- Job: keep a motor's rear ball bearing, 40 mm outside, from moving rearward in its seat.
- Datum: the bearing's rear face, flush with the hub around it.
- Touch only the outer ring, from 34.5 to 40 across. Inside that lie a seal, 0.2 lower, and the turning ring with a circlip 23 across.
- Three M3 threads in the hub at radius 26, at 0°, 120° and 240°.
- A spring on the shaft pushes the bearing rearward with 120 N all the time.
- Behind the datum there is 3.5 mm free inside radius 22 and 6 mm outside it, screw heads included. Two 8 mm posts stand at radius 35, at 90° and 270°.
- Dry, closed space at up to 100 °C; an encoder is close by, so no loose rust.
- 6,000 a year.

A flat plate does this, so I pierce and blank it from 2 mm DC01 in one stroke, which keeps the bore true to the screw holes. Tumbling takes off the burr and zinc keeps rust away from the encoder.

The 34 mm bore covers the outer ring's whole face and stays well clear of the circlip. The body is 48 across, with three lobes of 5 mm radius round the 3.4 mm holes and 2 mm fillets where they join. The lobes end at radius 31 and stay clear of the posts.

Each screw carries 40 N, with 7.4 mm from its centre to the middle of the ring's land. Taken at the hole, that gives 40 x 7.4 / (6.6 x 2²/6) = 67 MPa, which soft steel bears. With 3 mm high cap heads the whole takes 5 mm of the 6 mm available.

The part in FreeCAD (millimetres):

```python
"""Bearing retainer."""

import math
import FreeCAD as App
import Part
from FreeCAD import Vector

CLEARANCE = {2.5: 2.9, 3: 3.4, 4: 4.5, 5: 5.5}
REAR_SHOULDER_D = 34
RETAINER_R, RETAINER_T = 26, 2


def polar(r, angle):
    return r * math.cos(math.radians(angle)), r * math.sin(math.radians(angle))


def angles(count, first=0):
    return [first + 360 * k / count for k in range(count)]


def circle_of(r, count, first=0):
    return [polar(r, a) for a in angles(count, first)]


RETAINER_HOLES = circle_of(RETAINER_R, 3)

plate = Part.makeCylinder(RETAINER_R - 2, RETAINER_T)
plate = plate.multiFuse(
    [Part.makeCylinder(5, RETAINER_T, Vector(x, y, 0)) for x, y in RETAINER_HOLES]
).removeSplitter()

# Upright edges where the lugs meet the disc
corners = [
    e for e in plate.Edges
    if e.BoundBox.ZLength > RETAINER_T / 2
    and math.hypot(e.CenterOfMass.x, e.CenterOfMass.y) < RETAINER_R
]
plate = plate.makeFillet(2, corners)

retainer = plate.cut(Part.makeCylinder(REAR_SHOULDER_D / 2, RETAINER_T))
for x, y in RETAINER_HOLES:
    retainer = retainer.cut(Part.makeCylinder(CLEARANCE[3] / 2, RETAINER_T, Vector(x, y, 0)))

result = retainer
Part.show(result)
```
